A plastic shelf behind a medical cart needs a hidden bracket to carry it.

Take y = 0 at the outer face of the cart's rear wall, z = 0 at the shelf's flat underside, and x from the middle. Behind the 1.5 mm wall runs a 40 mm square steel tube with 5 mm corners, from z = −45 to −5, with M6 threads at x = −100, 0 and 100, z = −25. The shelf is 300 mm wide and reaches to y = 198. In its underside are M5 threads at x = ±105, y = 33.5 and 103.5. It has a hand opening from y = 132 to 173, which must stay clear.

Someone may lean on the rear edge with 250 N. The bracket shows from below and is wiped with disinfectant. We build 60 carts a year.

With 250 N at the rear edge the bracket sees 250 × 0.198 = 50 N m. One angle of 3 mm mild steel, laser-cut and bent once, carries that without ribs or welds.

The angle is 250 mm wide, so it stays hidden under the 300 mm shelf. Its level leg is 120 mm long, past the rear screws but short of the hand opening. The hanging leg is 42 mm deep. It ends 17 mm below the M6 screws, just past the tube's flat, so 15 mm of it press on the tube as the shelf tries to tip. The screws then share 50 / 0.015 = 3.3 kN, about 1.1 kN each.

The weakest section is across the three 6.6 mm holes: 230 mm of sheet, 345 mm³, 144 MPa with the load in the middle. Mild steel yields at 235 MPa.

The inner bend radius equals the thickness. Four 5.5 mm holes take the shelf's screws from below. Tumbling takes off the sharp edges, and powder coating protects the steel.

The model, in CadQuery:

```python
"""Shelf core: the bracket under the shelf, in the cart's coordinates. The brief's y = 0 is y = 611.5 here, and its z = 0 is z = 805."""

import cadquery as cq

CLEARANCE = {2: 2.4, 2.5: 2.9, 3: 3.4, 4: 4.5, 5: 5.5, 6: 6.6, 8: 9, 10: 11}


def grid(us, vs):
    return [(u, v) for u in us for v in vs]


TUBE = 40
REAR_Y = 590
RAIL_Z = 780
SHELF_BOLTS = grid((-100, 0, 100), [RAIL_Z])
WALL_Y = REAR_Y + TUBE / 2
WALL_THICK = 1.5
WALL_FACE = WALL_Y + WALL_THICK
SHELF_Z = 805
CORE_THICK, CORE_HALF, CORE_REACH, CORE_DROP = 3, 125, 120, 42
SHELF_SPOTS = grid((-105, 105), (645, 715))


def angle_section(u, v, reach, drop, t):
    """Sheet bent once at a radius of its thickness: a leg that hangs from (u, v), and one that runs on level."""
    return (
        cq.Workplane("YZ")
        .moveTo(u, v - drop)
        .lineTo(u + t, v - drop)
        .lineTo(u + t, v - 2 * t)
        .tangentArcPoint((u + 2 * t, v - t), relative=False)
        .lineTo(u + reach, v - t)
        .lineTo(u + reach, v)
        .lineTo(u + 2 * t, v)
        .tangentArcPoint((u, v - 2 * t), relative=False)
        .close()
    )


shelf_holes = (
    cq.Workplane("XY", origin=(0, 0, SHELF_Z))
    .pushPoints(SHELF_SPOTS)
    .circle(CLEARANCE[5] / 2)
    .extrude(-CORE_THICK)
)
wall_holes = (
    cq.Workplane("XZ", origin=(0, WALL_FACE, 0))
    .pushPoints(SHELF_BOLTS)
    .circle(CLEARANCE[6] / 2)
    .extrude(-CORE_THICK)
)

core = (
    angle_section(WALL_FACE, SHELF_Z, CORE_REACH, CORE_DROP, CORE_THICK)
    .extrude(CORE_HALF, both=True)
    .cut(shelf_holes)
    .cut(wall_holes)
)

result = core
```
